This member closes the front of a spraying drone's frame and joins two cast corners whose shoulders stand 312 mm apart. Each corner enters it with a spigot 35.7 mm wide, 50.7 mm high and 46 mm long, bonded with 0.15 mm of epoxy on each side; M5 screws enter the spigots from above and below at 119 and 141 mm from the middle. On top it carries a load cell on two M4 screws, 19 mm either side of the middle and 8 mm behind the centre line, and an electronics tray in front hangs from M4 screws on the centre line, at ±80 mm on top and ±44 mm underneath. Leads of up to 6 mm come in through the hollow spigots and must leave forward, 16 to 60 mm from the middle on both sides. The arms bend it upward at its ends with up to 290 N m; it works outdoors among fertilisers, and 20,000 are needed a year.

Two spigots, a bending load and a path for leads all suit a straight box tube. I take 6061-T6, 40 x 55 mm with 2 mm walls: its 36 x 51 mm inside leaves the asked bond line. It is sawn to 312 mm, slotted, drilled and powder coated.

The leads leave through two slots of 66 x 34 mm. They cut only the front wall and lie round mid-height, where bending stress is low, so the top and bottom walls stay whole apart from screw holes. At the worst section, through a slot and a load-cell hole, 290 N m gives about 60 MPa, against roughly 240 MPa proof strength.

A 2 mm wall is too thin to tap for M4, so those holes are 6 mm, countersunk for flush rivet nuts. The corners' M5 screws pass through 5.5 mm holes into the spigots.

The model, in build123d:

```python
"""Cross tube front."""

from math import acos, cos, radians, tan
from build123d import *

ADD = Mode.ADD
CUT = Mode.SUBTRACT
HERE = Location()
OVER = Rot(180, 0, 0)
END, SIDE = Plane.YZ.location, Plane.XZ.location  # sketch planes: (y, z) along +x, and (x, z) along -y
SIDES = (-1, 1)
BOX_H, BOX_WALL = 55, 2
BOX_TOP = BOX_H / 2
CROSS_W = 40
CROSS_X, CROSS_END = {"front": -345, "rear": 232}, {"front": 156, "rear": 134}
AFT = {"front": -1, "rear": 1}
SPIGOT_HOLES = (15, 37)
RIVET_D = 6  # M4 rivet nuts
SLOT_Y = 40
SLOT_L = 66
SLOT_H = 34
SLOT_R = 8
TRAY_SCREW_Y = 80
LIP_SCREW_Y = 44
TRAY_SEATS = [turn * Pos(0, s * y, BOX_TOP) for turn, y in ((HERE, TRAY_SCREW_Y), (OVER, LIP_SCREW_Y)) for s in SIDES]  # over and under a cross tube
SOCKET_X = 231
SOCKET_Y = 40


def outline(points, inset=0.0):
    """A sketch through corners (x, y) or (x, y, radius), moved inward by inset."""
    p = [Vector(q[0], q[1]) for q in points]
    hand = 1 if sum(a.cross(b).Z for a, b in zip(p, p[1:] + p[:1])) > 0 else -1
    turns = []
    for k, here in enumerate(p):
        a, b = (here - p[k - 1]).normalized(), (p[(k + 1) % len(p)] - here).normalized()
        corner = here + Vector(-a.Y - b.Y, a.X + b.X) * (hand * inset / (1 + a.dot(b)))
        if len(points[k]) < 3 or not points[k][2]:
            turns.append([corner])
            continue
        r = max(points[k][2] - inset * (1 if a.cross(b).Z * hand > 0 else -1), 0.1)
        half = acos(a.dot(b)) / 2
        turns.append([corner - a * r * tan(half), corner + (b - a).normalized() * (r / cos(half) - r), corner + b * r * tan(half)])
    edges = []
    for k, t in enumerate(turns):
        edges += [Edge.make_line(turns[k - 1][-1], t[0])] + ([Edge.make_three_point_arc(*t)] if len(t) == 3 else [])
    return Face(Wire(edges))


def rect(x0, x1, y0, y1, r=0):
    return [(x0, y0, r), (x1, y0, r), (x1, y1, r), (x0, y1, r)]


def centred(w, h, r=0):
    return rect(-w / 2, w / 2, -h / 2, h / 2, r)


def pad(points, z0, z1, draft=0.0, at=HERE, mode=ADD, inset=0.0):
    """Extrudes an outline from z0 to z1; with draft it narrows toward z1."""
    first = at * Pos(0, 0, z0) * outline(points, inset)
    if not draft:
        return extrude(first, abs(z1 - z0), dir=way(at, 0, 0, z1 - z0), mode=mode)
    return loft([first, at * Pos(0, 0, z1) * outline(points, inset + abs(z1 - z0) * tan(radians(draft)))], ruled=True, mode=mode)


def spun(points, at=HERE, mode=ADD):
    """Revolves a half section (r, z) about z."""
    return revolve(at * SIDE * outline(points), Axis(spot(at), way(at)), mode=mode)


def spot(at, x=0.0, y=0.0, z=0.0):
    return (at * Pos(x, y, z)).position


def way(at, x=0.0, y=0.0, z=1.0):
    return (spot(at, x, y, z) - at.position).normalized()


def hole(at, d, depth, **more):
    """A drilled hole along -z of its place; depth is to the drill's point."""
    return dict(at=list(at.position), along=list(way(at, 0, 0, -1)), d=d, depth=depth, **more)


def riveted(at):
    """For a flush rivet nut in a box tube's wall."""
    return hole(at, RIVET_D, 5, countersink=RIVET_D + 1)


def drill(holes):
    for h in holes:
        at, r = Plane(h["at"], z_dir=h["along"]).location, h.get("ream", h["d"]) / 2
        mouth = [(h["tap"] / 2, 0), (h["tap"] / 2, h["tap_depth"]), (r, h["tap_depth"])] if "tap" in h else [(r, 0)]
        spun([(0, 0), *mouth, (r, h["depth"] - 0.6 * r), (0, h["depth"])], at, CUT)
        if "countersink" in h:
            spun([(0, 0), (h["countersink"] / 2, 0), (0, h["countersink"] / 2)], at, CUT)


def frame_bolts(end, side):
    return [Pos(CROSS_X[end], side * (CROSS_END[end] - k), BOX_TOP) for k in SPIGOT_HOLES]


CELL_SCREW = 19


def cross_tube_holes(end):
    holes = [hole(Pos(-CROSS_X[end], 0, 0) * at, 5.5, BOX_H + 3) for s in SIDES for at in frame_bolts(end, s)]
    holes += [riveted(at) for at in TRAY_SEATS]
    x, y = (8, CELL_SCREW) if end == "front" else (SOCKET_X - CROSS_X[end], SOCKET_Y)
    return holes + [riveted(Pos(x, s * y, BOX_TOP)) for s in SIDES]


end = "front"

with BuildPart() as p:
    pad(centred(CROSS_W, BOX_H, BOX_WALL), -CROSS_END[end], CROSS_END[end], at=SIDE)
    pad(centred(CROSS_W, BOX_H), -CROSS_END[end], CROSS_END[end], at=SIDE, inset=BOX_WALL, mode=CUT)
    for s in SIDES:
        pad(centred(SLOT_L, SLOT_H, SLOT_R), 0, AFT[end] * CROSS_W, at=END * Pos(s * SLOT_Y, 0), mode=CUT)
    drill(cross_tube_holes(end))

result = p.part
```
